The pilot of a spraying drone sees through a camera under the nose, and must be able to set its tilt. The camera with its lamps is 104 mm wide, 30 mm deep and 36 mm high, weighs about 90 g, and has an M3 thread in the middle of each end. It hangs in a bay 114 mm wide with a flat roof, whose sides end 30 mm below the roof. From the point on the roof straight above the camera's middle, its tilt axis is 30 mm down. Two bosses for 2.9 mm tapping screws are in the roof 25 mm behind that point and 30 mm either side, and two leads, for video and 12 V, pass up through a 14 mm grommet hole 6 mm behind it. Spray, vibration and landings at three times gravity are normal. Make 3,000 a year.

The camera has a thread in each end, so a U that straddles it can hold it and serve as its tilt hinge: loosen two screws, turn, tighten. I bend it from 2 mm 5052-H32 aluminium, which takes a tight bend, and anodise it against spray.

The U is 104 mm wide inside, to match the camera, and 108 mm outside, which leaves 3 mm a side in the bay for the screw heads. The bay's sides end level with the tilt axis, in the way of a straight key. A ball-ended 2 mm key rubs on their edge even at 25°, about the most it can slant: 2 mm out from its ball, its middle is only 0.9 mm below the edge, and it is 1 mm thick either side. So the screws must have hexagon heads, which are 2 mm high, and are turned from below with a 5.5 mm spanner no thicker than 2.5 mm. Its arms reach 37 mm down, 7 mm past the tilt axis. From the axis to the underside of the web is 28 mm. The camera's corner swings on at most 23.4 mm, so it clears the web at any tilt.

The web is 39 mm deep, enough to reach from in front of the axis to behind the roof screws. It has two 3.4 mm holes for those and a 14 mm hole through which the grommet also passes. The flat is laser cut with all its holes, then bent twice.

The model, in build123d:

```python
"""Camera bracket. The nose points to -y and z is up; the point on the roof straight above the camera's middle is (0, -270, 410)."""

import math
from functools import cache
from build123d import *

DRAFT = 0.6  # degrees, on every moulded wall
X = Vector(1, 0, 0)
Z = Vector(0, 0, 1)
SIDES = (1, -1)
FLOOR_HOLE = 14
CAMERA_BAY_TOP = 410
SHEET = 2
CAMERA_AT = (-270, 380)
CAMERA_SIZE = (104, 30, 36)
CAMERA_SCREWS = (30, -245)
CAMERA_CABLE = (0, -264)


def flat(points, plane=Plane.XY):
    return plane * Face(Wire.make_polygon([(u, v, 0) for u, v in points]))


def across(half):
    """The whole outline of a right half."""
    return [*half, *[(-u, v) for u, v in reversed(half) if u]]


def peg(d, start, way, length, draft=DRAFT):
    """A round boss or hole, d across at start."""
    plane = Plane(start, z_dir=way)
    if not draft:
        return Solid.make_cylinder(d / 2, length, plane)
    return Solid.make_cone(d / 2, d / 2 - length * math.tan(math.radians(draft)), length, plane)


def rod(d, start, way, length):
    return peg(d, start, way, length, 0)


def folded(path, start, end, plane):
    """Sheet along a centre line of square bends, with an inside radius of one thickness."""
    points = [Vector(p) for p in path]
    runs = [(b - a).normalized() for a, b in zip(points, points[1:])]
    lefts = [Z.cross(run) * (SHEET / 2) for run in runs]
    shifts = [lefts[0], *[a + b for a, b in zip(lefts, lefts[1:])], lefts[-1]]
    section = flat([tuple(p + s)[:2] for p, s in zip(points, shifts)] + [tuple(p - s)[:2] for p, s in zip(points[::-1], shifts[::-1])])
    for point, shift, a, b in zip(points[1:], shifts[1:], runs, runs[1:]):
        inside = math.copysign(1, a.cross(b).Z)
        for at, radius in ((point + shift * inside, SHEET), (point - shift * inside, 2 * SHEET)):
            section = section.fillet_2d(radius, [section.vertices().sort_by_distance(at)[0]])
    return Solid.extrude(plane.offset(start) * section, plane.z_dir * (end - start))


CAMERA_PATH = across([(CAMERA_SIZE[0] / 2 + 1, CAMERA_AT[1] - 7), (CAMERA_SIZE[0] / 2 + 1, CAMERA_BAY_TOP - 1)])
CAMERA_BRACKET_Y = (CAMERA_AT[0] - 7, CAMERA_SCREWS[1] + 7)


@cache
def make_camera_bracket():
    with BuildPart() as bracket:
        add(folded(CAMERA_PATH, -CAMERA_BRACKET_Y[1], -CAMERA_BRACKET_Y[0], Plane.XZ))
        holes = [rod(3.4, (k * CAMERA_SCREWS[0], CAMERA_SCREWS[1], CAMERA_BAY_TOP - 3), Z, 4) for k in SIDES] + [rod(FLOOR_HOLE, (*CAMERA_CABLE, CAMERA_BAY_TOP - 3), Z, 4)]
        add(holes + [rod(3.4, (-60, *CAMERA_AT), X, 120)], mode=Mode.SUBTRACT)
    return bracket.part


result = make_camera_bracket()
```
